Two upright hinge pins carry the front arms of our drone. They are pressed into plastic at the bottom, and we want their upper ends held too. Datum: midway between the pins, x sideways, y toward the nose.

The pins stand at x ±31, y 0 and are 4.96 mm thick. Each passes through the top of a turning arm, and 0.5 mm above that top begins the groove for its retaining clip, which is 9 mm across. The frame offers two posts level with the arms' tops, at x ±24, y 13, for 1.7 mm screws.

Motor wires come up through each arm, 6.5 to 8.5 mm from the pin. As the arm folds they sweep round the pin's tail side, from 45° behind outboard to 40° ahead of inboard. Keep out of their way.

At full thrust each pin's end pushes inward with 19 N, 30° off the line between the pins. One per aircraft, 50,000 a year.

The clip leaves exactly 0.5 mm, so the part is a flat strip of that thickness and serves as the clip's washer as well. Stainless 304 needs no coating against the turning arm. Holes and outline are stamped together, which keeps the distance between the pins true.

A straight strip from pin to pin would cross the wires. I run it 8 mm wide along the nose side instead, between y 8 and 16, with a leg 9.4 mm wide back to each pin. The wires never sweep there.

The detour costs some bending. Sideways each pin pushes with 16 N, 12 mm from the strip's middle: 0.19 N m. Toward the tail it pushes with 9.5 N, 7 mm outboard of its screw, which bends the strip the same way and adds 0.07 N m. Together that makes 0.26 N m, or about 53 MPa with the direct push, well under the steel's yield.

The pin holes are 5.04 mm, a close fit, since slack here would let the pins lean. The screw holes are 1.8 mm, and the corners are rounded by 3 to 6 mm.

The model, in CadQuery:

```python
"""Hinge tie. Holds the upper ends of both front pins, so that thrust and landings reach the frame as a push and a pull. It is also their shim.
Here y runs toward the tail, and the pins stand at y -35."""

import cadquery as cq

SHIM = (10, 0.5)
JOURNAL_D = 5.04
FRONT_PIVOT = (31, -35)
TIE_Y, TIE_LEG, TIE_SCREW, SNUG_D = (-51, -43), 9.4, (24, -48), 1.8  # the strip that holds both pins' upper ends


def pairs(*places):
    return [(side * x, *rest) for x, *rest in places for side in (1, -1)]


def tie_outline():
    """Its corners, each with its radius."""
    (x, y), (front, back), half = FRONT_PIVOT, TIE_Y, TIE_LEG / 2
    corners = [(x + half, front, 6), (x + half, y + half, half - 0.2), (x - half, y + half, half - 0.2), (x - half, back, 3)]
    return [*corners, *[(-a, b, r) for a, b, r in reversed(corners)]]


def tie_holes():
    return [*pairs((*FRONT_PIVOT, JOURNAL_D)), *pairs((*TIE_SCREW, SNUG_D))]


tie = cq.Workplane("XY").polyline([corner[:2] for corner in tie_outline()]).close().extrude(SHIM[1])
for x, y, r in tie_outline():
    tie = tie.edges("|Z").edges(cq.selectors.NearestToPointSelector((x, y, SHIM[1] / 2))).fillet(r)
for x, y, d in tie_holes():
    tie = tie.cut(cq.Workplane("XY").center(x, y).circle(d / 2).extrude(SHIM[1]))

result = tie
```
